The fixed body of a flat outrunner motor that drives a drone's rotor directly. 8,000 a year.

Heights are from the mounting face, with the shaft's axis as centre:
- Mount: 5 mm flange with M5 clearance holes at (±18, ±32) and 3 mm dowels at (0, ±31.5).
- Two 6902 bearings (15 × 28 × 7 mm), at 5 to 12 mm and 25 to 32 mm. A wave washer, 1.4 mm high when fitted, preloads the upper one from below.
- Stator: bore 64 mm, bonded on, from 16 to 31 mm. Its windings start at 13 mm, between radii 37 and 53.
- Turning magnet ring: outside radius 60.5 mm, starts at 14 mm.
- Three phase leads come up in a 12 mm sleeve at x = −49.
- Loads: 334 N of upward thrust through the lower bearing, and 14 N m of torque.
- Spray, dust and heat from the windings.

Bearings and stator must share one axis, or the thin magnet gap closes on one side. One casting carries all three seats, and they are turned after casting. A380 also leads heat from the stator to the mount.

- The lower bearing is pressed in from below against a shoulder at 12 mm. Thrust pulls it onto that shoulder, so the press fit doesn't carry the 334 N.
- The upper seat is 0.02 mm larger, so that the bearing slides on its wave washer as the base warms.
- A thin-walled spigot of 63.96 mm takes the stator, with a ledge at 16 mm. Six ribs tie it to the bearing hub.
- The floor is 4 mm thick. Bosses raise the M5 threads to 11 mm.
- Outside, a dish rises to radius 58 at 12 mm. It covers the windings from below and stays 2 mm under the turning ring.
- The port for the leads lies in the dish, clear of the bosses.
- Three 4 mm drain holes are cast down through the dish at (44, 0) and (0, ±44). Without them, spray can stand 7 mm deep in it, up to the top of the leads' sleeve at 11 mm, and splash onto the windings 2 mm above. Each hole cuts 1 mm into the flat floor, which ends at radius 43, so that the floor drains too. They open clear of the mount's flange: that ends at x = 28 and y = ±40.

The model, in build123d:

```python
"""Motor base. The mounting face lies at z = 30, and the shaft's axis is z."""

import math
from build123d import *

Z = Vector(0, 0, 1)
BOTH = (-1, 1)
CUT = Mode.SUBTRACT


def tan(angle):
    return math.tan(math.radians(angle))


def polar(radius, angle):
    return radius * math.cos(math.radians(angle)), radius * math.sin(math.radians(angle))


def corners(x, y):
    return [(a * x, b * y) for a in BOTH for b in BOTH]


def outline(points, radius=0):
    """A polygon whose corners are rounded by their third number, or else by radius."""
    if sum(a[0] * b[1] - b[0] * a[1] for a, b in zip(points, [*points[1:], points[0]])) < 0:
        points = points[::-1]
    bends = []
    for before, p, after in zip([points[-1], *points], points, [*points[1:], points[0]]):
        at, r = Vector(p[:2]), p[2] if len(p) > 2 else radius
        back, on = (Vector(before[:2]) - at).normalized(), (Vector(after[:2]) - at).normalized()
        half = math.radians(back.get_angle(on)) / 2
        bends.append((at + back * (r / math.tan(half)), at + (back + on).normalized() * (r / math.sin(half) - r), at + on * (r / math.tan(half))) if r else (at, at, at))
    edges = []
    for (start, middle, end), (following, _, _) in zip(bends, [*bends[1:], bends[0]]):
        if (end - start).length > 1e-6:
            edges.append(Edge.make_three_point_arc(start, middle, end))
        if (following - end).length > 1e-6:
            edges.append(Edge.make_line(end, following))
    return Face(Wire(edges))


def oblong(x0, x1, y0, y1, radius=0):
    return outline([(x0, y0), (x1, y0), (x1, y1), (x0, y1)], radius)


def prism(face, start, end, draft=0, plane=Plane.XY):
    """A sketch extruded from one level of a plane to another; with draft it narrows as it goes."""
    solid = extrude(face, abs(end - start), dir=Z, taper=draft, mode=Mode.PRIVATE).solid()
    return plane.offset(start).location * (solid if end > start else solid.mirror(Plane.XY))


def pad(face, start, end, draft=0, plane=Plane.XY, mode=Mode.ADD):
    add(prism(face, start, end, draft, plane), mode=mode)


def post(at, along, d, length, draft=0, mode=Mode.ADD):
    """A round boss, pin or hole that starts at a point with diameter d."""
    plane = Plane(at, z_dir=along)
    add(Solid.make_cone(d / 2, d / 2 - length * tan(draft), length, plane) if draft else Solid.make_cylinder(d / 2, length, plane), mode=mode)


def turned(profile, mode=Mode.ADD, at=Location()):
    """Revolves a profile of (radius, z) about z."""
    revolve(at * (Plane.XZ * outline(profile)), Axis.Z.located(at), mode=mode)


def slab(x0, x1, y0, y1, z0, z1, mode=Mode.ADD):
    add(Solid.make_box(x1 - x0, y1 - y0, z1 - z0, Plane((x0, y0, z0))), mode=mode)


def rib(start, end, thick, low, high, draft=0.5):
    """A straight rib that stands on the level low."""
    run = Vector(end) - Vector(start)
    pad(oblong(0, run.length, -thick / 2, thick / 2), low, high, draft, Plane(start, x_dir=run, z_dir=Z))


PITCH = {3: 0.5, 4: 0.7, 5: 0.8, 6: 1, 8: 1.25}
LEAD_IN = 0.5


def plain(at, along, d, depth, **more):
    """A drilled hole."""
    return dict(at=Vector(at), along=Vector(along).normalized(), d=d, depth=depth, **more)


def tapped(at, along, size, depth):
    return plain(at, along, round(size - PITCH[size], 2), depth + 3 * PITCH[size], tap=size, tap_depth=depth)


def drill(holes):
    tools = []
    for hole in holes:
        sizes = [(hole.get("ream", hole["d"]), hole["depth"]), *([(hole["tap"], hole["tap_depth"])] if "tap" in hole else [])]
        tools += [Solid.make_cylinder(d / 2, depth + 2, Plane(hole["at"] - hole["along"] * 2, z_dir=hole["along"])) for d, depth in sizes]
        if wide := hole.get("countersink"):
            tools.append(Solid.make_cone(wide / 2 + 0.5, 0, wide / 2 + 0.5, Plane(hole["at"] - hole["along"] * 0.5, z_dir=hole["along"])))
    add(tools, mode=CUT)


MOUNT_TOP = 30
MOTOR_SCREW = (18, 32)
MOTOR_DOWEL, MOTOR_DOWEL_D = 31.5, 3
STATOR_BORE = 64
STATOR_Z = 46
BEARING_D = 28
BEARING_WIDE = 7
BEARING_Z = (35, 55)
BASE_D, BASE_FLOOR, BASE_TOP = 88, 34, 62
PHASE_PORT = (-49, 12)
DRAINS, DRAIN_D = [(44, 0), (0, 44), (0, -44)], 4.4  # they cut into the edge of the dish's floor, clear of the mount's flange, and narrow to 4
BASE_RIM = (58.2, 42)
BASE_DISH = (BASE_D / 2 - 1, BASE_RIM[0] - 3)  # the radii of its wall's inner face, at the floor and at the rim
STOCK = 0.6
STATOR_FIT = 0.04
WAVE_FITTED = 1.4
BEARING_SEATS = [(MOUNT_TOP, BEARING_Z[0] + BEARING_WIDE, BEARING_D - 0.01), (BASE_TOP, BEARING_Z[1] - WAVE_FITTED, BEARING_D + 0.01)]


def phase_port():
    x, d = PHASE_PORT
    return Solid.make_cone(d / 2, d / 2 - 0.4, 12, Plane((x, 0, MOUNT_TOP - STOCK)))


def motor_base_casting():
    s, (rim, high) = STOCK, BASE_RIM
    with BuildPart() as base:
        turned([(BEARING_D / 2 - s, MOUNT_TOP - s), (BASE_D / 2, MOUNT_TOP - s), (rim - 0.05, high - 3), (rim, high), (BASE_DISH[1], high), (BASE_DISH[0], BASE_FLOOR), (STATOR_BORE / 2 + 2.3, BASE_FLOOR), (STATOR_BORE / 2 + 2, STATOR_Z + s),
                (STATOR_BORE / 2 + s + 0.3, STATOR_Z + s), (STATOR_BORE / 2 + s, BASE_TOP + s), (STATOR_BORE / 2 - 2.5, BASE_TOP + s), (STATOR_BORE / 2 - 3.2, BASE_FLOOR), (BEARING_D / 2 + 4, BASE_FLOOR),
                (BEARING_D / 2 + 3.3, BASE_TOP + s), (BEARING_D / 2 - s, BASE_TOP + s), (BEARING_D / 2 - s - 0.2, BEARING_SEATS[1][1] + s), (12.3, BEARING_SEATS[1][1] + s), (12, BEARING_Z[0] + BEARING_WIDE - s), (BEARING_D / 2 - s - 0.3, BEARING_Z[0] + BEARING_WIDE - s)])
        for k in range(6):
            rib(polar(BEARING_D / 2 + 2, 60 * k), polar(STATOR_BORE / 2 - 1.5, 60 * k), 3.2, BASE_FLOOR, BASE_TOP - 4, 1.5)
        for x, y in corners(*MOTOR_SCREW):
            post((x, y, BASE_FLOOR - 1), Z, 10, 8, 3)
        add(phase_port(), mode=CUT)
        for x, y in DRAINS:
            post((x, y, MOUNT_TOP - 1), Z, DRAIN_D, 8, 1.5, CUT)
    return base.part


def base_holes():
    return [tapped((x, y, MOUNT_TOP), Z, 5, 13) for x, y in corners(*MOTOR_SCREW)] + [plain((0, k * MOTOR_DOWEL, MOUNT_TOP), Z, MOTOR_DOWEL_D + 0.1, 6) for k in BOTH]


def bearing_seat(mouth, shoulder, d):
    return [(0, mouth), (d / 2 + LEAD_IN, mouth), (d / 2, mouth + math.copysign(LEAD_IN, shoulder - mouth)), (d / 2, shoulder), (0, shoulder)]


r = (STATOR_BORE - STATOR_FIT) / 2
with BuildPart() as base:
    add(motor_base_casting())
    slab(-70, 70, -70, 70, MOUNT_TOP, BASE_TOP, Mode.INTERSECT)
    turned([(r - LEAD_IN, BASE_TOP), (r, BASE_TOP - LEAD_IN), (r, STATOR_Z), (r + 5, STATOR_Z), (r + 5, BASE_TOP)], CUT)
    for seat in BEARING_SEATS:
        turned(bearing_seat(*seat), CUT)
    drill(base_holes())

result = base.part
```
